A drone's folding arm must click into place, open and folded. Design the spring that does it; we need 400,000 a year.

All sizes are from the hinge axis. The arm's root is a ring of 6.5 mm radius with 90° V notches, cut down to a radius of 6.0 mm, where each ends in a flat about 0.35 mm wide. Beside it the body has two upright slots, 1.54 mm wide, with centres 7.1 mm from the axis and 7.5 mm to either side. They are 7 mm deep and open at the top during assembly, then capped 7.2 mm above their floor. The ring's top is 9.3 mm above that floor on the front arms and 7.1 mm on the rear ones.

The spring goes in from above, after the arm is in place. It must hold the arm against 0.016 N m from the rotor, yet let go at no more than 2 N of hand force on the arm's end, 87 mm out. It stays loaded for years, at 0 to 35 °C.

The hold must beat 0.016 N m and stay under 2 × 0.087 = 0.17 N m. I use a flat beam held at both ends, with a nose in its middle. Acetal suits a moulded spring that also slides on the ring.

The beam is 0.9 mm thick, 7 mm high and 15 mm between its end beads. The nose stands 1.0 mm proud with a 0.6 mm radius, so it rests on the notch's flanks with the beam bent by 0.4 mm. That gives 48 × 2,700 × 0.425 × 0.4 / 15³ = 6.5 N, or 0.04 N m at 6 mm on a 45° flank, before friction.

Riding on the ring, the beam is bent by 0.85 mm and presses with 14 N, at most 0.09 N m plus friction. The strain is then 6 × 0.9 × 0.85 / 15² = 2%. At rest about 1% remains, and over years acetal relaxes by some 60%. That leaves 0.04 × 0.4 = 0.016 N m at rest, no more than the rotor's torque. The arm still holds, because the nose must climb the flank to leave the notch: the first 0.2 mm bends the beam afresh and adds 48 × 2,700 × 0.425 × 0.2 / 15³ = 3.3 N, or 0.02 N m, which makes 0.036 N m.

The round beads, just under 1.5 mm, let the ends turn in their slots. The nose runs out in a ramp at top and bottom, so the leaf pushes in behind the ring either way up. On the front arms the ring stands 2.3 mm above the slots, and the 1.5 mm ramp is past its edge before the ends go in. There the arm must stand with a notch facing the nose, and a forked tool must press both ends 0.4 mm toward the ring as the leaf is pushed down; against the plain ring it would take 0.85 mm. Draft runs both ways from half height.

The model, in CadQuery:

```python
"""Detent leaf. The origin is the middle of the beam at half height, 7.1 mm from the hinge axis; the nose points to the axis, along +x."""

import math
import cadquery as cq

PIN_DRAFT = 0.6
PLAY = 0.1
NOSE_R = 0.6
LEAF = (0.9, 15, 7)
LEAF_BEAD = 1.5
LEAF_NOSE = 1.0
LEAF_RAMP = 1.5
SIDES = (1, -1)


def tan(angle):
    return math.tan(math.radians(angle))


def post(x, y, height, d, draft=PIN_DRAFT):
    """A boss or core pin along z, d across at its tip and wider toward its root."""
    return cq.Workplane("XY").center(x, y).circle(d / 2 + height * tan(draft)).extrude(height, taper=draft)


def slab(x, y, length, width, height, draft=PIN_DRAFT):
    """A rectangular rib along z, length by width at its tip and wider toward its root."""
    grow = 2 * height * tan(draft)
    return cq.Workplane("XY").center(x, y).rect(length + grow, width + grow).extrude(height, taper=draft)


half, tip = LEAF[2] / 2, LEAF[0] / 2 + LEAF_NOSE

nose = post(tip - NOSE_R, 0, half, 2 * NOSE_R - 0.04).union(
    slab((tip - NOSE_R) / 2, 0, tip - NOSE_R, 2 * NOSE_R - 0.1, half)
)

# the nose runs out in a ramp at both ends, so that the leaf is pushed in behind the arm either way up
ramp = (
    cq.Workplane("XZ")
    .polyline([
        (tip + PLAY, half - LEAF_RAMP - PLAY),
        (tip + PLAY, half + PLAY),
        (tip - LEAF_NOSE + PLAY, half + PLAY),
    ])
    .close()
    .extrude(LEAF[1], both=True)
)

leaf = nose.cut(ramp).union(slab(0, 0, LEAF[0] - 0.04, LEAF[1], half))
for s in SIDES:
    leaf = leaf.union(post(0, s * LEAF[1] / 2, half, LEAF_BEAD - 0.08))

result = leaf.mirror("XY", union=True)
```
